The electronics lid of a tow vehicle must hold itself open at 105° and be released with one finger. Datum: the hinge axis, lid shut.

- Pivot on the lid: 91 mm ahead and 14 below.
- Fixed post on the wall: 146 ahead and 17.5 below.
- Both are shoulder screws, 8 mm in diameter, with shoulders 8 mm long. The post is fitted before the lid.
- The lid is set down 11 mm ahead of its place with the link already on it, then slid back.
- Shut, the link lies under the lid, whose underside is 2 mm below the axis.
- Someone leaning on the open lid with 50 N puts a pull of about 300 N in the link.
- Indoor, opened for service; 200 a year.

Pivot and post are 55.1 mm apart with the lid shut and 190.3 mm apart at 105°. A slotted link covers that range and sets the end stop itself.

At the far end the slot turns 6 mm upward. There the link drops over the post and locks the lid open; a finger lifts it out again. The slot and pivot hole are 8.3 mm wide for the 8 mm shoulders.

While the lid is being set down, the post is 44 mm from the pivot. The slot starts there, and a 13.5 mm gap in its lower rail lets the link go over the post.

That gap leaves only the upper rail, 6.85 mm high. In 6.35 mm plate, 300 N pulling 6.3 mm off its centre gives 45 MPa, which S235 bears easily. The link is 22 mm wide, laser cut, tumbled and zinc plated.

The part in FreeCAD (millimetres):

```python
"""Lid stay. Its origin is the centre of the pivot hole, halfway through the plate; with the lid shut, x runs toward the post and y points up.

The places of hinge, pivot and post are the vehicle's: x from its front toward the tail, z up from the floor."""

import math

import FreeCAD as App
import Part
from FreeCAD import Vector

COVER = 2.28
PLATE = 6.35
SHOULDER_D = 8
LID_Z = 168
LID_UNDER = LID_Z - COVER
HINGE_X = 456
KNUCKLE_R = 4
LEAF = 2
HINGE_Z = LID_UNDER - LEAF + KNUCKLE_R
LID_OPEN = 105
LUG_SIZE, STAY_W, LID_SHIFT = 24, 22, 11
STAY_PIVOT, STAY_POST = (365, LID_UNDER - LUG_SIZE / 2), (310, LID_UNDER - LUG_SIZE / 2 - 3.5)  # x and z on the lid and on the wall
STAY_NOTCH = 6
RIGHT = Vector(0, 1, 0)
HINGE = Vector(HINGE_X, 0, HINGE_Z)


def stay_line(angle):
    """From the pivot to the post, with the lid open by angle."""
    pivot = Vector(STAY_PIVOT[0], 0, STAY_PIVOT[1])
    post = Vector(STAY_POST[0], 0, STAY_POST[1])
    return post - (HINGE + App.Rotation(RIGHT, angle).multVec(pivot - HINGE))


STAY_SHUT, STAY_OPEN = stay_line(0), stay_line(LID_OPEN)

# at the end of its slot it drops onto the wall's screw and locks the lid open; lifted by a finger, it lets the lid shut
# the gap in its lower rail goes over that screw as the lid is fitted
near, far, slot = round(STAY_SHUT.Length) - LID_SHIFT, round(STAY_OPEN.Length, 1), SHOULDER_D + 0.3
R, r = STAY_W / 2, slot / 2
gap_start = near - r
gap_end = gap_start + LID_SHIFT + 2.5
diagonal = math.sqrt(0.5)


def point(x, y):
    return Vector(x, y, -PLATE / 2)


# each step is a line to one point, or an arc through the first point to the second
start = point(0, R)
steps = [
    [point(far - math.sqrt(R**2 - (R - STAY_NOTCH)**2), R)],
    [point(far, STAY_NOTCH + R), point(far + R, STAY_NOTCH)],
    [point(far + R, 0)],
    [point(far + R * diagonal, -R * diagonal), point(far, -R)],
    [point(gap_end, -R)],
    [point(gap_end, -r)],
    [point(far, -r)],
    [point(far + r * diagonal, -r * diagonal), point(far + r, 0)],
    [point(far + r, STAY_NOTCH)],
    [point(far, STAY_NOTCH + r), point(far - r, STAY_NOTCH)],
    [point(far - r, r)],
    [point(near, r)],
    [point(near - r * diagonal, r * diagonal), point(gap_start, 0)],
    [point(gap_start, -R)],
    [point(0, -R)],
    [point(-R, 0), start],
]
edges = []
last = start
for step in steps:
    curve = Part.LineSegment(last, *step) if len(step) == 1 else Part.Arc(last, *step)
    edges.append(curve.toShape())
    last = step[-1]

stay = Part.Face(Part.Wire(edges)).extrude(Vector(0, 0, PLATE))
stay = stay.cut(Part.makeCylinder(r, PLATE + 2, Vector(0, 0, -PLATE / 2 - 1)))

result = stay
Part.show(result)
```
